The mounting face of a right-angle gearmotor closes its 46 × 32 mm case, x −15 to 31 from the output axis, and carries the whole unit on a bracket 4 mm above the joint face by M3 screws at x −9 and 24, y ±9. From that joint face, z up, an upper 10 mm bush, 4 mm long with a 12 × 1 mm inner flange, starts at z −0.6 and pulls upward with up to 1,204 N; three 3 mm gear pins, held here, at (21.6, −6.12), (12.96, −4.75) and (12.96, 4.75), need gear stops at z −6.7, −4.05 and −0.8. M2 screws at (−12.8, ±13.8), (28.8, −13.8) and (20.5, 13.8) pass into the case and hold it against a downward thrust of up to 1,605 N. Its last two posts have 3.2 mm locating seats, and its end at x −15 is open 23.6 mm wide down to z −18. 100,000 a year.

Bosses, collar, pin seats and a whole end wall on one plate call for a casting, and zinc has the strength for the pull. The plate is 2 mm thick. Between the bush and the nearer bosses I add a 0.5 mm doubler, and along the sides two lips, up to 3 mm high and 1.2 mm thick, to stiffen it against the 1,204 N. The 1,605 N comes in at the M2 heads, at most about 540 N each if the case stays rigid. That bends some 11 mm of the 2 mm plate over the 2.4 mm to the nearest boss: 540 × 2.4 / (11 × 2² / 6) is about 180 MPa, below the 200 MPa or more at which cast zinc yields.

The M3 bosses stand 2 mm high and the bush collar 1.5 mm, so a flat bracket touches only the bosses. Each M3 thread is 4 mm deep, and a cap inside closes its hole, which keeps grease in.

Two pins are pressed 5 mm deep. The third has its stop so near the plate that even a 3 mm seat would break through, so an oblong pad covers it. Rings of 3.18 mm enter the case's seats with 0.02 mm of play; they are cut in the same holding as the bush and pin bores. The end wall hangs down as a drafted tongue, 1.7 mm thick at its root and 23.3 mm wide.

The part in CadQuery (millimetres):

```python
"""Cover. The output axis is x = y = 0; heights are from the underside of the case, so the joint face is at z = 19.5."""

import math
import cadquery as cq

box_length, box_width, box_height = 46, 32, 21.5
output_from_end = 15
corner_r = 2.2
edge_r = 0.3
cover_t = 2
floor_t = 1.5
draft_out, draft_in, draft_boss = 0.7, 1.4, 4
root_r = 0.4
lead_in = 0.3
end_x = -output_from_end
motor_x = end_x + box_length
rim_z = box_height - cover_t
seam = 0.15  # round the tongue
tongue_t, tongue_short = 1.7, 0.2  # thickness at its root, gap under its tip
lip_w, lip_h, lip_end_x = 1.2, 3, 13  # two lips and a doubler under the cover take the bush's pull to the mounting bosses
doubler_t, doubler_end_x, doubler_ramp = 0.5, 17.3, 1
post_r = 2
post_set_back = 10.5
post_y = box_width / 2 - corner_r
posts = [(end_x + corner_r, post_y), (end_x + corner_r, -post_y), (motor_x - corner_r, -post_y), (motor_x - post_set_back, post_y)]
cover_screw_hole_d, cover_screw_sink_d = 2.2, 3.5
spigot_posts = posts[2:]
spigot_seat_d = 3.2
spigot_h = 1
spigot_play = 0.02
spigot_chamfer = 0.2
spigot_d = spigot_seat_d - spigot_play
mount_along, mount_across, mount_from_end = 33, 18, 6
mounts = [(end_x + mount_from_end + dx, side * mount_across / 2) for dx in (0, mount_along) for side in (1, -1)]
boss_d, boss_h = 7.4, 2
mount_d, mount_pitch = 3, 0.5
mount_thread_depth, mount_drill_depth = 4, 4.9
cap_d, cap_h = 4.6, 2.3  # closes each mounting hole inside
collar_d, collar_h = 13, 1.5
pad_length, pad_width = 15.5, 5.4
boss_z, collar_z = box_height + boss_h, box_height + collar_h
motor_y, motor_drop = 2, 12.5
motor_z = box_height - motor_drop


class Gear:
    def __init__(self, module, teeth, helix=0):
        self.pitch_r = module * teeth / 2 / math.cos(math.radians(helix))


worm_module, worm_pitch_d = 0.4, 5
lead_angle = math.degrees(math.atan(worm_module / worm_pitch_d))  # 4.6 degrees: it locks at rest, though vibration can make it creep
wheels = {"A": Gear(worm_module, 28, helix=lead_angle), "B": Gear(0.5, 23), "C": Gear(0.5, 26), "output": Gear(0.6, 32)}
pinions = {"A": Gear(0.5, 12), "B": Gear(0.5, 12), "C": Gear(0.6, 14)}
drives_next = {"A": "B", "B": "C", "C": "output"}
spacing = {n: pinions[n].pitch_r + wheels[after].pitch_r for n, after in drives_next.items()}
pad_x = math.sqrt(spacing["C"] ** 2 - (spacing["B"] / 2) ** 2)
a_y = motor_y - worm_pitch_d / 2 - wheels["A"].pitch_r
a_x = pad_x + math.sqrt(spacing["A"] ** 2 - (a_y + spacing["B"] / 2) ** 2)
centres = {"A": (a_x, a_y), "B": (pad_x, -spacing["B"] / 2), "C": (pad_x, spacing["B"] / 2)}
face = {"A": 2.4, "B": 2.2, "C": 2.4, "output": 3}
wheel_gap, end_play = 0.25, 0.15  # the end play lies between spot-faced seats
wheel_z = {"A": motor_z - face["A"] / 2}
for stage, after in drives_next.items():
    wheel_z[after] = wheel_z[stage] + face[stage] + wheel_gap
pinion_length = {n: face[n] + wheel_gap + face[after] for n, after in drives_next.items()}
pin_d = 3
pin_grip = 5
pin_fit = 0.02
seat_wall, seat_skin = 0.9, 0.8
ream_stock = 0.2
ream_short = 0.5
upper_seat_z = {n: wheel_z[n] + pinion_length[n] + end_play for n in pinions}
pin_top = {n: min(upper_seat_z[n] + pin_grip, collar_z - seat_skin - ream_short) for n in pinions}
upper_seat_depth = {n: pin_top[n] - upper_seat_z[n] for n in pinions}
front_shim_t = 0.2
gear_top_z = wheel_z["output"] + face["output"]
front_bush_d = 10
bush_length = 4
flange_t = 1
flange_recess_d = 12.4
front_bush_z = gear_top_z + front_shim_t + end_play


def slope(degrees):
    return math.tan(math.radians(degrees))


def level(shape, z):
    """Whether an edge or face lies flat at height z."""
    box = shape.BoundingBox()
    return abs(box.zmin - z) < 1e-3 and abs(box.zmax - z) < 1e-3


def turned(points):
    """A turned outline of (radius, z) points, revolved about z."""
    return cq.Workplane("XZ").polyline(points).close().revolve(360, (0, 0, 0), (0, 1, 0))


def tapped_hole(d, pitch, thread_depth, drill_depth):
    """A blind tapped hole down from z = 0, with its countersink and drill point."""
    r, core = d / 2, (d - pitch) / 2
    mouth = r + pitch / 2
    return turned([(0, 0), (mouth, 0), (r, r - mouth), (r, -thread_depth), (core, -thread_depth), (core, -drill_depth), (0, -drill_depth - core / slope(59))])


def reamed_seat(d, depth, nominal):
    """A blind reamed seat up from z = 0, with its lead-in and flat-bottomed pilot."""
    r, pilot = d / 2, (nominal - ream_stock) / 2
    return turned([(0, 0), (r + lead_in, 0), (r, lead_in), (r, depth), (pilot, depth), (pilot, depth + ream_short), (0, depth + ream_short)])


def hanging_boss(d, height, taper):
    """A drafted boss down from z = 0, with a rounded root."""
    r = d / 2
    section = (
        cq.Sketch()
        .polygon([(0, root_r), (r + root_r, root_r), (r + root_r, 0.02), (r, 0.02), (r - height * slope(taper), -height), (0, -height), (0, root_r)])
        .vertices(cq.selectors.NearestToPointSelector((r, 0, 0)))
        .fillet(edge_r)
    )
    return cq.Workplane("XZ").placeSketch(section).revolve(360, (0, 0, 0), (0, 1, 0))


def drafted_bar(y0, y1):
    """A bar along x that hangs from the joint face between y0 and y1, with drafted sides."""
    lean = rim_z * slope(draft_in)
    return (
        cq.Workplane("YZ", origin=(end_x - 1, 0, 0))
        .polyline([(y0, rim_z), (y1, rim_z), (y1 - lean, 0), (y0 + lean, 0)])
        .close()
        .extrude(box_length)
    )


def cover_tongue():
    """The far end wall, which hangs from the cover, with the lips that run on from its edges and the doubler between them."""
    half, drop = post_y - post_r - seam, rim_z - floor_t - tongue_short
    lean = slope(draft_in)
    tongue = (
        cq.Workplane("XZ")
        .polyline([
            (end_x, rim_z), (end_x + drop * slope(draft_out), rim_z - drop), (end_x + tongue_t - drop * lean, rim_z - drop),
            (end_x + tongue_t - doubler_t * lean, rim_z - doubler_t), (doubler_end_x - doubler_ramp, rim_z - doubler_t), (doubler_end_x, rim_z),
        ])
        .close()
        .extrude(box_width / 2, both=True)
        .intersect(drafted_bar(-half, half))
    )
    lip = (
        cq.Workplane("XZ")
        .polyline([(end_x + tongue_t / 2, rim_z), (end_x + tongue_t / 2, rim_z - lip_h), (0, rim_z - lip_h), (lip_end_x, rim_z - 2 * doubler_t), (lip_end_x + doubler_ramp, rim_z)])
        .close()
        .extrude(box_width / 2, both=True)
    )
    for y in (-half, half - lip_w):
        tongue = tongue.union(lip.intersect(drafted_bar(y, y + lip_w)))
    tongue = tongue.edges("<Z and |X").fillet(root_r + 0.1)
    return (
        tongue.edges()
        .filter(lambda e: level(e, rim_z - doubler_t) and abs(e.Center().y) < half - lip_w / 2 and e.Center().x < lip_end_x - doubler_ramp)
        .fillet(root_r)
    )


def ceiling_z(x):
    """The inner face of the cover."""
    return rim_z - doubler_t if x < doubler_end_x else rim_z


def cover_body():
    """The cover without its holes."""
    cover = (
        cq.Workplane("XY", origin=(end_x + box_length / 2, 0, rim_z))
        .sketch()
        .rect(box_length, box_width)
        .vertices()
        .fillet(corner_r)
        .finalize()
        .extrude(cover_t, taper=draft_in)
        .edges(">Z")
        .fillet(edge_r)
    )

    # Mounting bosses, bearing collar, and the pad over the pins of B and C
    cover = cover.union(
        cq.Workplane("XY", origin=(0, 0, box_height))
        .pushPoints(mounts)
        .circle(boss_d / 2)
        .extrude(boss_h, taper=draft_boss)
    )
    cover = cover.union(
        cq.Workplane("XY", origin=(0, 0, box_height))
        .circle(collar_d / 2)
        .moveTo(pad_x, 0)
        .slot2D(pad_length, pad_width, 90)
        .extrude(collar_h, taper=draft_boss)
    )
    cover = cover.edges().filter(lambda e: level(e, boss_z) or level(e, collar_z)).fillet(edge_r + 0.1)
    top_face = cover.faces().filter(lambda f: level(f, box_height)).val()
    cover = cover.newObject([e for w in top_face.innerWires() for e in w.Edges()]).fillet(edge_r)
    cover = cover.union(cover_tongue())

    # Caps under the mounting holes, pin bosses and locating rings
    for x, y in mounts:
        cover = cover.union(hanging_boss(cap_d, ceiling_z(x) - rim_z + cap_h, draft_boss).translate((x, y, ceiling_z(x))))
    for n in pinions:
        root_z = max(ceiling_z(centres[n][0]), upper_seat_z[n] + 2 * edge_r)
        height = root_z - upper_seat_z[n]
        boss = hanging_boss(pin_d + 2 * (seat_wall + height * slope(draft_in)), height, draft_in)
        cover = cover.union(boss.translate((*centres[n], root_z)))
    return cover.union(
        cq.Workplane("XY", origin=(0, 0, rim_z)).pushPoints(spigot_posts).circle(spigot_d / 2).extrude(-spigot_h)
    )


cover = cover_body()
cover = cover.edges().filter(lambda e: level(e, rim_z - spigot_h)).chamfer(spigot_chamfer)
cover = (
    cover.copyWorkplane(cq.Workplane("XY", origin=(0, 0, box_height)))
    .pushPoints(posts)
    .cskHole(cover_screw_hole_d, cover_screw_sink_d, 90, cover_t + spigot_h)
)
for x, y in mounts:
    cover = cover.cut(tapped_hole(mount_d, mount_pitch, mount_thread_depth, mount_drill_depth).translate((x, y, boss_z)))

bush_seat = cq.Plane(origin=(0, 0, front_bush_z + flange_t), xDir=(1, 0, 0), normal=(0, 0, -1))
cover = cover.cut(cq.Workplane(bush_seat).circle(flange_recess_d / 2).extrude(flange_t))
cover = (
    cover.copyWorkplane(cq.Workplane(bush_seat))
    .pushPoints([(0, 0)])
    .cskHole(front_bush_d, front_bush_d + 2 * lead_in, 90, bush_length)
)
for n in pinions:
    cover = cover.cut(reamed_seat(pin_d - pin_fit, upper_seat_depth[n], pin_d).translate((*centres[n], upper_seat_z[n])))

result = cover
```
